Each long finger of a prosthetic hand has a link that bends its middle joint as the knuckle bends. Design that link. A hand has two, so 10 a year.

- It joins two 2.5 mm steel pins, 59.4 mm apart. One sits in the palm, in a slot 4.4 mm wide; the other in the fingertip piece, in a slot 4.6 mm wide. It swings on both.
- At the palm pin, a wall runs beside the link's centre line, 2.9 mm away, for the first 15 mm.
- At the fingertip pin, a 3 mm hinge pin comes within 5.0 mm of the centre line, axis to line.
- Load: a push on the fingertip compresses the link with up to 250 N, and this can last for hours, since the finger's drive locks.
- The link is visible and should match a white hand.

Used indoors, dry, with greased pins.

A lasting push of 250 N makes this a strut, so stiffness decides the material. Plastic of this size would be close to buckling and would creep. Aluminium 5052-H32, 4 mm thick, has an Euler buckling load of π² × 69,000 × 21.3 / 59.4² = 4,100 N even if the whole link is taken as slim as its neck. It yields before that: at 160 MPa the eye's 9.6 mm² bear about 1,500 N, still six times the load.

The outline is flat and laser cut, so a change of length costs nothing. The eyes have 2.5 mm radius and the necks are 4 mm wide, which clears the wall at the palm pin and the hinge pin at the other end. Between them the link widens to 7.3 mm, where a strut bends most. At 250 N the neck sees 16 MPa and the eye about 26.

The holes are 2.6 mm, which leaves room for hard anodising to take the wear on the pins. The rest is painted white, and the 4 mm sheet still has play in both slots.

CAD program (FreeCAD, mm):

```python
"""Long link."""

import math

import FreeCAD as App
import Part
from FreeCAD import Vector

LINK_T, LINK_NECK_W, LINK_W, LINK_NECK_L, LINK_EYE_R, LINK_HOLE = 4, 4, 7.8, 13, 2.5, 2.6  # outline and eyes leave room for the coat
FINGERS = {
    "index": (-32, 112.5, 62, 59.4, 39.5, -5),
    "middle": (-12, 121.5, 62, 59.4, 55, -5),
    "ring": (8, 113, 58, 54.9, 70, 0),
    "little": (28, 102, 50, 47.8, 66, 0),
}


def link_face(length):
    """Slim where it passes the pivots, and wide between them, as a push on the finger's pad loads it as a strut."""
    z = -LINK_T / 2
    eye_x = math.sqrt(LINK_EYE_R**2 - (LINK_NECK_W / 2) ** 2)  # where the neck meets the eye
    edge = [(eye_x, LINK_NECK_W), (LINK_NECK_L, LINK_NECK_W), (length / 2, LINK_W), (length - LINK_NECK_L, LINK_NECK_W), (length - eye_x, LINK_NECK_W)]
    lower = [Vector(x, -w / 2, z) for x, w in edge]
    upper = [Vector(x, w / 2, z) for x, w in edge[::-1]]
    outline = Part.makePolygon(lower).Edges
    outline.append(Part.Arc(lower[-1], Vector(length + LINK_EYE_R, 0, z), upper[0]).toShape())
    outline += Part.makePolygon(upper).Edges
    outline.append(Part.Arc(upper[-1], Vector(-LINK_EYE_R, 0, z), lower[0]).toShape())
    return Part.Face(Part.Wire(outline))


length = FINGERS["index"][3]

face = link_face(length)
link = face.extrude(Vector(0, 0, LINK_T))

# only the upright edges have their centre at mid-thickness
upright = [e for e in link.Edges if abs(e.CenterOfMass.z) < 1e-4]
link = link.makeFillet(40, [e for e in upright if LINK_EYE_R < e.CenterOfMass.x < length - LINK_EYE_R])
upright = [e for e in link.Edges if abs(e.CenterOfMass.z) < 1e-4]
link = link.makeFillet(4, [e for e in upright if abs(e.CenterOfMass.y) > 1 and not LINK_EYE_R < e.CenterOfMass.x < length - LINK_EYE_R])

for x in (0, length):
    link = link.cut(Part.makeCylinder(LINK_HOLE / 2, LINK_T + 2, Vector(x, 0, -LINK_T / 2 - 1)))

result = link
Part.show(result)
```
